Customers bolt their grippers to this part, the last one of a 10 kg robot arm. It joins a reducer's output to a standard tool face.

- Tool side: ISO 9409-1-50-4-M6. Outside Ø63, four M6 on Ø50, a Ø6 H7 pin hole on the same circle, a centring recess Ø31.5 H7. The face lies 95 mm from the wrist centre.
- Reducer side: a rotating hub Ø44 whose end is 75 mm from the wrist centre, with six M4 threads 9 mm deep on Ø22. The reducer's fixed rim, Ø70, ends at 71 mm and must not be touched.
- Load: 300 N at the face, or 10 kg with its centre 100 mm further out. Torque about the axis up to 30 N m.
- A 4 mm key must be able to mark the zero position, in line with the pin hole.
- Tools are changed often; coolant splashes.
- 300 a year.

Threads and pin hole are used again and again in coolant, so I take C45 steel and plate it. The part is round, so it is turned from bar in two chuckings and then drilled.

The reducer's side has a recess Ø44 × 3 mm that centres on the hub. The flange therefore begins 72 mm from the wrist centre, 1 mm clear of the fixed rim, and is 23 mm thick up to the tool face.

The six M4 screws go in from the tool's recess, which is 6 mm deep. Their heads sink a further 5 mm, so nothing stands in the gripper's way, and 9 mm of steel remains under them. They are class 12.9; at about 6 kN each they hold 6 × 6 kN × 0.12 × 11 mm = 48 N m by friction, against 30.

The tool's M6 threads are 10 mm deep and end in solid metal outside the hub's recess. A 4 mm notch in the rim, on the reducer's side, takes the zero key.

The part in build123d (millimetres):

```python
"""Tool flange. z = 0 is its reducer end, 72 mm from the wrist centre; z runs toward the tool."""

import math
from typing import NamedTuple
from build123d import *

FLANGE_DROP = 95
PITCH = {3: 0.5, 4: 0.7, 5: 0.8, 6: 1, 8: 1.25, 10: 1.5, 14: 2, 32: 1.5}
TAP_DRILL = {3: 2.5, 4: 3.3, 5: 4.2, 6: 5, 8: 6.8, 10: 8.5, 14: 12, 32: 30.5}
CLEAR = {3: 3.4, 4: 4.5, 5: 5.5, 6: 6.6, 8: 9, 10: 11, 14: 15.5}
DRILL_POINT = 140
LEAD_IN = 0.5
MARK_WIDE, MARK_LONG = 4, 8  # an axis stands at zero when a 4 mm key enters the notches of both its links


class Holes(NamedTuple):
    """Like holes in one face. The face's z looks at the drill."""

    face: Plane
    spots: list
    d: float
    deep: float
    kind: str = "plain"  # or "tapped", "reamed"
    through: bool = False
    head: tuple = ()  # counterbore or spot face: diameter, depth
    sink: float = 0  # diameter of a countersink
    above: float = 0  # how far the metal stands over the face
    chip_room: float = 3  # pitches that a blind tapped hole is drilled past the tap's tip


class Mark(NamedTuple):
    """A zero mark. The face's origin is the notch's round end; its x looks out of the edge, its z at the cutter."""

    face: Plane
    deep: float


def mark(face, r, angle, deep=6):
    return Mark(Plane(face.location * Rot(0, 0, angle) * Pos(r, 0, 0)), deep)


def facing(way, origin=(0, 0, 0)):
    """A face that looks along an axis; its own x is the product's x, or y on faces that look along x."""
    z = {"X": (1, 0, 0), "Y": (0, 1, 0), "Z": (0, 0, 1)}[way[1]]
    return Plane(origin, x_dir=(0, 1, 0) if way[1] == "X" else (1, 0, 0), z_dir=Vector(z) * (1 if way[0] == "+" else -1))


def circle_of(diameter, count, start=0):
    angles = [math.radians(start + 360 * k / count) for k in range(count)]
    return [(diameter / 2 * math.cos(a), diameter / 2 * math.sin(a)) for a in angles]


TURN = dict(rim_d=70, pilot_d=50, hub_d=44, bolt_circle=62, bolts=8, hub_circle=22, hub_bolts=6, pilot_from=46, rim_from=59, rim_to=71, hub_to=75, ratio=80)
FLANGE_D, FLANGE_TOP = 63, 72
TOOL_FACE = dict(circle=50, recess=(31.5, 6), pin=6)  # ISO 9409-1-50-4-M6
FLANGE_MARK = mark(facing("-Z"), FLANGE_D / 2 - 3, 0)  # in line with the tool's pin hole


def turned(profile):
    """The solid that a profile of (radius, z) sweeps about z."""
    return Solid.revolve(Face(Wire.make_polygon([(r, 0, z) for r, z in profile])), 360, Axis.Z)


def drilled_depth(holes):
    """To the end of the full diameter; a blind hole goes on past its tap or reamer."""
    blind = not holes.through
    return holes.deep + blind * {"tapped": holes.chip_room * PITCH.get(holes.d, 0), "reamed": 1.5}.get(holes.kind, 0)


def drill_d(holes):
    return {"tapped": TAP_DRILL.get(holes.d), "reamed": round(holes.d - 0.2, 1)}.get(holes.kind, holes.d)


def hole_shape(holes):
    r, top = holes.d / 2, holes.above + 0.01
    if holes.head:
        mouth = [(holes.head[0] / 2, top), (holes.head[0] / 2, -holes.head[1]), (r, -holes.head[1])]
    elif holes.sink:
        mouth = [(holes.sink / 2 + top, top), (r, r - holes.sink / 2)]
    else:
        mouth = [(r, top)]
    if holes.through:
        end = [(r, -holes.deep - 0.01), (0, -holes.deep - 0.01)]
    else:
        core, deep = drill_d(holes) / 2, drilled_depth(holes)
        end = [(r, -holes.deep), *([(core, -holes.deep), (core, -deep)] if core < r else []), (0, -deep - core / math.tan(math.radians(DRILL_POINT / 2)))]
    return turned([(0, top), *mouth, *end])


def drill(*groups):
    """Cuts groups of holes from the part that is being built."""
    add([holes.face * Pos(spot) * shape for holes in groups for shape in [hole_shape(holes)] for spot in holes.spots], mode=Mode.SUBTRACT)


def notch(*marks):
    """Cuts zero marks from the part that is being built."""
    for face, deep in marks:
        outline = face.offset(1) * Pos((MARK_LONG + MARK_WIDE / 2) / 2, 0) * Rot(0, 0, 90) * obround(MARK_LONG + MARK_WIDE / 2, MARK_WIDE)
        add(Solid.extrude(outline.face(), face.z_dir * -(deep + 1)), mode=Mode.SUBTRACT)


def obround(long, wide):
    """A slot's outline, long along its face's y."""
    with BuildSketch() as outline:
        SlotOverall(long, wide, rotation=90)
    return outline.sketch


FLANGE_THICK, FLANGE_PILOT = FLANGE_DROP - FLANGE_TOP, TURN["hub_to"] - FLANGE_TOP
FLANGE_HOLES = {
    "reducer": Holes(Plane.XY.offset(FLANGE_THICK - TOOL_FACE["recess"][1]), circle_of(TURN["hub_circle"], TURN["hub_bolts"]), CLEAR[4],
                     FLANGE_THICK - TOOL_FACE["recess"][1] - FLANGE_PILOT, through=True, head=(7.5, 5)),
    "tool": Holes(Plane.XY.offset(FLANGE_THICK), circle_of(TOOL_FACE["circle"], 4, 45), 6, 10, "tapped"),
    "pin": Holes(Plane.XY.offset(FLANGE_THICK), [(TOOL_FACE["circle"] / 2, 0)], TOOL_FACE["pin"], 8, "reamed"),
}


def tool_flange_profiles():
    """Outside, the pilot toward the reducer and the tool's recess, as (radius, z)."""
    r, hub, (recess_d, recess), c, top = FLANGE_D / 2, TURN["hub_d"] / 2, TOOL_FACE["recess"], LEAD_IN, FLANGE_THICK
    return ([(r - c, 0), (r, c), (r, top - c), (r - c, top)],
            [(hub + c, 0), (hub, c), (hub, FLANGE_PILOT), (3, FLANGE_PILOT)],
            [(recess_d / 2 + c, top), (recess_d / 2, top - c), (recess_d / 2, top - recess), (3, top - recess)])


outside, pilot, recess = tool_flange_profiles()
with BuildPart() as flange:
    with BuildSketch(Plane.XZ):
        Polygon(*outside, *recess, *pilot[::-1], align=None)
    revolve(axis=Axis.Z)
    drill(*FLANGE_HOLES.values())
    notch(FLANGE_MARK)

result = flange.part
```
